This insulating block carries the two live contacts of a 690 V fuse base on a cabinet panel. Datum: centre of the panel face; x across, y along, z outward, in mm.

- Contacts: flat tongues 35 wide, undersides at z = 32, running from y = ±40 to ±113.
- Tongue screws from behind: M5 × 16 at x = 0, y = ±51 and ±67; washers 10 wide, 2.2 thick together; tongue thread 4 deep.
- Ridges under the tongues: 1.4 deep, 8 wide with their foot radii, at x = ±11.8, from y = ±72 outward.
- Terminal bolt heads hang below the tongues at y = ±100.
- Panel screws: M8 at (-15, 12.5) and (15, -12.5).
- Loads per contact: 32 N m about its bolt, 200 N outward pull.
- Live metal to panel: 8 through air, 14 over surfaces.
- Each flank takes a push-on barrier, designed afterwards.
- Width at most 60; hot copper throughout life.
- 60,000 a year; tools without side actions.

Hot copper, steady screw pressure and 690 V call for a thermoset, so the block is compression moulded in BMC. The tool parts at the rear face and everything is drafted along its pull.

Two pedestals carry the tongues. Each has a bed 35.2 wide and 1.5 deep, whose sides take the 32 N m: over 34 mm of length, about 1.4 kN a side. Reliefs 2 deep clear the ridges. The block ends at y = ±77, so the bolt heads hang free.

The tongue screws are live. Their wells are 25 deep, which puts the heads 19 above the panel and leaves 7 mm of compound to clamp. The screws then pass right through the 4 mm thread.

Between the pedestals the floor drops to 22. Each M8 screw bears on a solid ledge 12 thick, in a recess open to one side. Opposite it, the flank has a dovetail slot, a ramp and a catch window for the barrier. Rear pockets leave walls of about 4 and roofs of mostly 5.

The part in build123d (millimetres):

```python
"""Body."""

from math import radians, tan
from build123d import *

LENGTH = 226
CONTACT_GAP = 80
BODY_L, BODY_W, BODY_H = 154, 49, 33.5
FLOOR_L, FLOOR_H, FLOOR_R = 84, 22, 5
DRAFT, CORNER_R, EDGE_R = 1, 2, 1
MOUNT_X, MOUNT_Y, MOUNT_D = 15, 12.5, 10.5  # two M8 panel screws, IEC 60269-2
LEDGE_H, RECESS_R, RECESS_DRAFT, RECESS_FILLET = 12, 10.5, 2, 2
FLANK_X = 18.5  # the flank is cut back to here, for a phase barrier
DOVETAIL_Y, DOVETAIL_MOUTH, DOVETAIL_ROOT, DOVETAIL_XS = 18, 31, 36, (20.5, 22.5)
RAMP_W, RAMP_DEPTH, RAMP_ANGLE = 26, 1.5, 6.5
WINDOW_W, WINDOW_H = 6.5, 5
BED_H, BED_PLAY = 32, 0.1  # each tongue lies in a bed, whose sides take the terminal's torque
RELIEF_DEPTH, PLAY = 2, 0.5  # room for the contacts' beads in the pedestals' edges
WALL, ROOF, POCKET_R = 4, 5, 2  # rear coring
WELL_D, WELL_DEPTH, SCREW_HOLE = 12.5, 25, 5.5  # deep wells for the live screw heads
T = 3
TONGUE_W = 35
SCREW_YS = (11, 27)
SCREW_PLACES = [(0, CONTACT_GAP / 2 + y) for y in SCREW_YS]  # on the body
BEAD_X, BEAD_Y, BEAD_L, BEAD_W = 11.8, 50, 34, 6  # two beads stiffen the tongue and flank the bolt's head
BEAD_SPREAD = 0.6  # the ridge behind is this much wider all round than its groove, so that the flanks stay 2.5 thick
BEAD_PLACES = [(-BEAD_X, BEAD_Y), (BEAD_X, BEAD_Y)]


def drafted(sketch, z, height, angle):
    """The sketch laid at z and extruded; its walls lean in by angle as they rise."""
    with BuildPart() as prism:
        extrude(Pos(0, 0, z) * sketch, height, dir=(0, 0, 1))
        draft(prism.faces().sort_by(Axis.Z)[1:-1], Plane.XY.offset(z), angle)
    return prism.part


def cored_hole(diameter):
    """A core pin, with that diameter at its tip."""
    return Solid.make_cone(diameter / 2, diameter / 2 + FLOOR_H * tan(radians(DRAFT)), FLOOR_H)


def recess_outline(radius):
    with BuildSketch() as outline:
        SlotCenterPoint((-MOUNT_X - BODY_W / 2, MOUNT_Y), (-MOUNT_X, MOUNT_Y), 2 * radius)
    return outline.sketch


def barrier_seat():
    """What is cut from a flank: a step, a dovetail below it and a lead-in ramp."""
    with BuildSketch() as step:
        Polygon((FLANK_X, -MOUNT_Y), (BODY_W, -MOUNT_Y), (BODY_W, FLOOR_L / 2), (FLANK_X, FLOOR_L / 2), align=None)
    with BuildSketch() as dovetail:
        half = list(zip((FLANK_X, *DOVETAIL_XS, BODY_W), (DOVETAIL_ROOT, DOVETAIL_ROOT, DOVETAIL_MOUTH, DOVETAIL_MOUTH)))
        Polygon(*[(x, DOVETAIL_Y - w / 2) for x, w in half], *[(x, DOVETAIL_Y + w / 2) for x, w in half[::-1]], align=None)
    with BuildPart() as seat:
        add(drafted(step.sketch, LEDGE_H, BODY_H, -DRAFT))
        add(drafted(dovetail.sketch, LEDGE_H, -LEDGE_H, -DRAFT))
        with BuildPart():
            with BuildSketch(Plane.XZ.offset(-DOVETAIL_Y)):
                top = FLANK_X - RAMP_DEPTH
                foot = top + (FLOOR_H - WINDOW_H) * tan(radians(RAMP_ANGLE))
                Polygon((foot, WINDOW_H), (foot, FLOOR_H), (top, FLOOR_H), align=None)
            ramp = extrude(amount=RAMP_W / 2, both=True)
            draft(ramp.faces().filter_by(Axis.Y), Plane.XY.offset(FLOOR_H), -DRAFT)
    return seat.part


def body_outside():
    """The body without its rear coring."""
    recess = drafted(recess_outline(RECESS_R), LEDGE_H, BODY_H, -RECESS_DRAFT)
    recess = recess.fillet(RECESS_FILLET, recess.edges().group_by(Axis.Z)[0])
    seat, mount_hole, screw_hole = barrier_seat(), cored_hole(MOUNT_D), cored_hole(SCREW_HOLE)
    with BuildSketch() as bed_outline:
        Rectangle(TONGUE_W + 2 * BED_PLAY, LENGTH)
    with BuildSketch() as ridge_outline:
        RectangleRounded(BEAD_W + 2 * (BEAD_SPREAD + PLAY), BEAD_L + 2 * (BEAD_SPREAD + PLAY), EDGE_R)
    bed, relief = drafted(bed_outline.sketch, BED_H, T, -DRAFT), drafted(ridge_outline.sketch, BED_H - RELIEF_DEPTH, T, -DRAFT)
    with BuildPart() as body:
        with BuildSketch():
            RectangleRounded(BODY_W, BODY_L, CORNER_R)
        extrude(amount=BODY_H, taper=DRAFT)
        with BuildSketch(Plane.YZ) as trough:
            half = [(FLOOR_L / 2 + (z - LEDGE_H) * tan(radians(DRAFT)), z) for z in (FLOOR_H, BODY_H)]
            Polygon(*half, *[(-y, z) for y, z in half[::-1]], align=None)
            fillet(trough.vertices().group_by(Axis.Y)[0], FLOOR_R)
        extrude(amount=BODY_W, both=True, mode=Mode.SUBTRACT)
        with PolarLocations(0, 2):
            add(recess, mode=Mode.SUBTRACT)
        rim = body.edges().filter_by_position(Axis.Z, FLOOR_H - 0.01, FLOOR_H + 0.01)
        fillet(body.edges().group_by(Axis.Z)[-1] + (rim - rim.filter_by(Axis.X)), EDGE_R)
        add(bed, mode=Mode.SUBTRACT)
        with PolarLocations(0, 2):
            add(seat, mode=Mode.SUBTRACT)
            with Locations((0, CONTACT_GAP / 2)), Locations(*BEAD_PLACES):
                add(relief, mode=Mode.SUBTRACT)
            with Locations((0, 0, WELL_DEPTH)), Locations(*SCREW_PLACES):
                add(screw_hole, mode=Mode.SUBTRACT)
            with Locations((-MOUNT_X, MOUNT_Y)):
                add(mount_hole, mode=Mode.SUBTRACT)
    return body.part


def rear_cores():
    """What is cored out of one half from behind: pockets, screw wells and the barrier's catch window."""
    inner_x, inner_y = BODY_W / 2 - WALL, FLOOR_L / 2 - WALL
    with BuildSketch() as middle:
        Polygon((-inner_x, WALL / 2), (FLANK_X - WALL, WALL / 2), (FLANK_X - WALL, inner_y), (-inner_x, inner_y), align=None)
        add(recess_outline(RECESS_R + WALL), mode=Mode.SUBTRACT)
        fillet(middle.vertices(), POCKET_R)
    pocket_w = inner_x - WELL_D / 2 - WALL
    with BuildSketch() as side:
        RectangleRounded(pocket_w, (BODY_L - FLOOR_L) / 2 - 2 * WALL, POCKET_R)
    with BuildSketch() as window:
        Rectangle(2 * WALL, WINDOW_W)
    with BuildSketch() as well:
        Circle(WELL_D / 2)
    middle_core, side_core = drafted(middle.sketch, 0, FLOOR_H - ROOF, DRAFT), drafted(side.sketch, 0, BED_H - ROOF, DRAFT)
    window_core, well_core = drafted(window.sketch, 0, WINDOW_H, DRAFT), drafted(well.sketch, 0, WELL_DEPTH, DRAFT)
    with BuildPart() as cores:
        add(middle_core)
        with Locations((0, (BODY_L + FLOOR_L) / 4)), GridLocations(2 * inner_x - pocket_w, 0, 2, 1):
            add(side_core)
        with Locations((FLANK_X - WALL / 2, DOVETAIL_Y)):
            add(window_core)
        with Locations(*SCREW_PLACES):
            add(well_core)
    return cores.part


outside, cores = body_outside(), rear_cores()
with BuildPart() as body:
    add(outside)
    with PolarLocations(0, 2):
        add(cores, mode=Mode.SUBTRACT)

result = body.part
```
